- Closes the wiring well of a small underwater light after its plug has been joined inside. It must come out again for repair, though nothing of it can be gripped from the side.
- Datum: the well's ledge.
- The well's mouth is 11 mm across and 4.5 mm deep, with a lead-in at the top; below the ledge it narrows to 10 mm.
- A flat lid screws down over the mouth, so nothing may stand out above 4.5 mm.
- Sea water reaches it under the lid at 1.0 MPa; the well must stay dry.
- The light's body is aluminium.
- 500 a year.

Pressure pushes it inward with 1.0 x π/4 x 11² = 95 N, so the ledge, not a thread, holds it. The flat underside is 10.3 mm across and bears on the rim of the 10 mm well: 95 N on 4.8 mm² is 20 MPa, easy for aluminium.

I turn it from 6061-T6 like the body, so the two don't form a couple, and anodise it. At 10.94 mm it has 0.03 mm of play all round, and a small chamfer starts it in the mouth.

One O-ring of 1 mm cord sits in a groove 1.3 mm wide, from 1.2 mm above the ledge. The cord has 0.8 mm of depth to the bore, a squeeze of a fifth.

The top is flush with the mouth. A blind M2 thread in its middle takes a screw as a puller. The drill stops about 1 mm above the underside, so the hole opens no way for water.

The model, in FreeCAD:

```python
"""Light bung."""

import math
import FreeCAD as App
import Part
from FreeCAD import Vector


def tan(degrees):
    return math.tan(math.radians(degrees))


PITCH = {1.6: 0.35, 2: 0.4, 2.5: 0.45, 3: 0.5, 4: 0.7, 5: 0.8, 6: 1, 8: 1.25}
GLAND = {1: (0.8, 1.3), 1.5: (1.2, 2), 2: (1.6, 2.5)}  # O-ring cord: depth and width of its groove, a fifth of squeeze
DOWN = Vector(0, 0, -1)

BUNG_D, BUNG_HIGH = 11, 4.5  # shuts the well, under the lid
BUNG_OUTSIDE = [(BUNG_D - 0.7, 0), (BUNG_D - 0.06, 0.4), (BUNG_D - 0.06, BUNG_HIGH)]


def gland(bore, z, cord, play=0.05):
    """The groove for an O-ring on a spigot that enters this bore."""
    depth, width = GLAND[cord]
    land, root = bore - play, bore - 2 * depth
    at = Vector(0, 0, z)
    return Part.makeCylinder(land / 2 + 0.2, width, at).cut(Part.makeCylinder(root / 2, width, at))


def tapped(at, along, size, depth, point=118):
    """A tapped hole: blind ones are drilled three pitches deeper than their thread."""
    pitch = PITCH[size]
    d = size - pitch
    drilled = depth + 3 * pitch
    thread = Part.makeCylinder(size / 2, depth, at, along)
    drill = Part.makeCylinder(d / 2, drilled, at, along)
    tip = Part.makeCone(d / 2, 0, d / 2 / tan(point / 2), at + along * drilled, along)
    return thread.multiFuse([drill, tip]).removeSplitter()


(foot_d, _), (outside_d, lead), _ = BUNG_OUTSIDE
piece = Part.makeCone(foot_d / 2, outside_d / 2, lead)
piece = piece.fuse(Part.makeCylinder(outside_d / 2, BUNG_HIGH - lead, Vector(0, 0, lead)))
piece = piece.cut(gland(BUNG_D, 1.2, 1, 0.06))
piece = piece.cut(tapped(Vector(0, 0, BUNG_HIGH), DOWN, 2, 1.8))  # a screw draws it out

result = piece.removeSplitter()
Part.show(result)
```
